Please design the rating plate for a servo motor: model, serial number, voltage and current, readable from one side without turning the motor.

It goes on a painted steel tube, 66 mm in diameter and 58.5 mm long, between two end sections. Measured from the tube's front end, two filled pin holes of 1.5 mm lie at 32.5 mm, 20.5 degrees to either side of the reading direction. They should disappear under it. The motors are hired out, so they are carried, wiped and stacked, and the tube gets warm in use. 3,000 a year.

A flexible label follows the tube and needs no holes in a wall that has other work to do. I choose polyester film, 0.2 mm thick with adhesive: it stands wiping and warmth better than paper. It is cut by laser, so a change of outline needs no die.

It is 42 mm long, which leaves bare tube at both ends, clear of the joints. Round the tube it covers 91 degrees, or 52 mm of film. Seen from the front that still shows 2 x 33 x sin 45.5° = 47 mm, so hardly any text is lost round the curve. Both pin holes, 41 degrees apart, lie well inside. The corners have a radius of 1.5 mm, because a sharp corner is where a label starts to peel when it is handled.

The model, in OpenSCAD:

```openscad
// Label. z = 0 is its own front end, 7.6 mm behind the tube's front end; x is the reading direction.

$fn = 96;

FRAME_D = 66;
LABEL_L = 42;
LABEL_ARC = 91;
LABEL_T = 0.2;
LABEL_R = 1.5;

eps = 0.01;

module sector(bore, d, angle, length) {
    rotate([0, 0, -angle / 2])
        rotate_extrude(angle = angle, $fn = 720)
            translate([bore / 2, 0])
                square([(d - bore) / 2, length]);
}

// Rounds the corner at the front end, on the +y side
module corner_cutter() {
    rotate([0, 0, LABEL_ARC / 2])
        translate([FRAME_D / 2 - 1, 0, 0])
            rotate([90, 0, 90])
                linear_extrude(LABEL_T + 2)
                    difference() {
                        translate([-LABEL_R, -eps])
                            square(LABEL_R + eps);
                        translate([-LABEL_R, LABEL_R])
                            circle(LABEL_R);
                    }
}

difference() {
    sector(FRAME_D, FRAME_D + 2 * LABEL_T, LABEL_ARC, LABEL_L);
    for (side = [0, 1], end = [0, 1])
        translate([0, 0, end * LABEL_L])
            mirror([0, 0, end])
                mirror([0, side, 0])
                    corner_cutter();
}
```
